A robot's wrist swings in a fork. On the left it needs a pivot, and through that pivot runs the shaft that drives the tool's rotation. Positions are along the pivot axis, from the wrist's centre.
- Wrist: face at 29.5 mm, bore 34 mm, four M3 threads on a 41.5 mm circle at 45°.
- Fork bearing: 50 mm bore, from 33 to 40 mm, put on from the wrist's side.
- Shaft: 5 mm, in two 5 × 11 × 5 mm ball bearings. A gear's back face is at 13.5 mm. At 38.5 mm a shaft collar bears on the outer one; beyond it, from 39.6 mm, is a pulley hub 13 mm across.
- The belt pulley's teeth start at 44.6 mm.
- Loads: 300 N on the fork bearing; wrist ±120°; shaft up to 6,000 rpm.
- 1,000 a year.

Three bearings share one axis here, so the part is turned. Aluminium 6061-T6 is ample for 300 N on a 50 mm journal. The wrist's pilot, the journal and the inner bearing seat are cut in one chucking, so they run true; the outer seat follows in jaws on the journal.

A 34 mm pilot, 4 mm long, centres it in the wrist. The 50 mm journal ends at a 54 mm shoulder, at 40 mm, which stops the fork bearing. The two small bearings are pressed in from opposite ends, each against its own shoulder, with a 9 mm bore between. That puts their centres 20 mm apart, which steadies the shaft.

The outer end is hollowed to 26 mm across and 3.5 mm deep, so the pulley's hub can sink into it. Four M3 screws clamp 8 mm of metal, with their heads sunk below the end face at 42 mm.

The part in build123d (millimetres):

```python
"""Trunnion. Each of the cross shaft's bearings is pressed in from its own end, up to a shoulder."""

from build123d import *

LEAD_IN = 0.5
CLEAR = {2: 2.4, 2.5: 2.9, 3: 3.4, 4: 4.5, 5: 5.5, 8: 9}
COUNTERBORE = {2: 4.3, 3: 6.5, 4: 8, 5: 9.5}
SUPPORT_BORE = 50
SUPPORT_W = 7
SUPPORT_SHOULDER = 54
MINI_D = 11
MINI_W = 5
MINI_LIP = 9
MITRE_BACK = 13.5
WRIST_X = 29.5
TRUNNION_PILOT, TRUNNION_PCD, TRUNNION_X, TRUNNION_FLOOR, TRUNNION_GRIP = 34, 41.5, (33, 42), 38.5, 8
SUPPORT_SPIGOT = SUPPORT_BORE + 0.01
MINI_SEAT = MINI_D - 0.01
DOWN = (Align.CENTER, Align.CENTER, Align.MAX)
CUT = Mode.SUBTRACT


def on_x(x, y=0, z=0, way=1):
    return Plane((x, y, z), x_dir=(0, 1, 0), z_dir=(way, 0, 0)).location


def bolt_circle(seat, pcd, screws):
    """Seats on a circle: so many at even steps, half a step off the x axis, or at the angles listed."""
    angles = [(k + 0.5) * 360 / screws for k in range(screws)] if isinstance(screws, int) else screws
    return [seat * Rot(0, 0, a) * Pos(pcd / 2, 0, 0) for a in angles]


def raised(seats, height):
    return [seat * Pos(0, 0, height) for seat in seats]


def facing(seats):
    """The same places, seen from the piece that lies on them."""
    return [seat * Rot(180, 0, 0) for seat in seats]


TRUNNION_SEATS = bolt_circle(on_x(WRIST_X), TRUNNION_PCD, 4)


def holes(seats, d, depth):
    with Locations(*seats):
        Cylinder(d / 2, depth, align=DOWN, mode=CUT)


def screw_holes(seats, m, grip, sink=0):
    """Clearance holes through a piece that lies on these tapped seats, counterbored above the grip."""
    holes(facing(seats), CLEAR[m], grip)
    if sink:
        holes(raised(seats, grip + sink), COUNTERBORE[m], sink)


def bore(seat, d, depth):
    """A fitting bore with its lead-in."""
    with Locations(seat):
        Cylinder(d / 2, depth, align=DOWN, mode=CUT)
        Cone(d / 2, d / 2 + LEAD_IN, LEAD_IN, align=DOWN, mode=CUT)


def turned(profile, seat=Location(), lead_ins=(), rounds=()):
    """A profile (radius, height) revolved about the seat's axis, with lead-ins at the corners listed by number, and rounds (corner, radius)."""
    with BuildPart() as body:
        with BuildSketch(Plane.XZ) as section:
            Polygon(*profile, align=None)
            if lead_ins:
                chamfer([section.vertices().sort_by_distance(profile[k])[0] for k in lead_ins], 0.3)
            for k, radius in rounds:
                fillet(section.vertices().sort_by_distance(profile[k])[0], radius)
        revolve(axis=Axis.Z)
    return seat * body.part


start, end = TRUNNION_X
collar, pilot = start + SUPPORT_W, TRUNNION_PILOT / 2 - 0.01
with BuildPart() as trunnion:
    add(turned([(MINI_LIP / 2, MITRE_BACK), (9, MITRE_BACK), (9, WRIST_X - 4), (pilot, WRIST_X - 4), (pilot, WRIST_X), (SUPPORT_SPIGOT / 2, WRIST_X),
                (SUPPORT_SPIGOT / 2, collar), (SUPPORT_SHOULDER / 2, collar), (SUPPORT_SHOULDER / 2, end), (13, end), (13, TRUNNION_FLOOR),
                (MINI_LIP / 2, TRUNNION_FLOOR)], on_x(0), [3, 5]))
    for seat in (on_x(MITRE_BACK, way=-1), on_x(TRUNNION_FLOOR)):
        bore(seat, MINI_SEAT, MINI_W)
    screw_holes(TRUNNION_SEATS, 3, TRUNNION_GRIP, end - WRIST_X - TRUNNION_GRIP)

result = trunnion.part
```
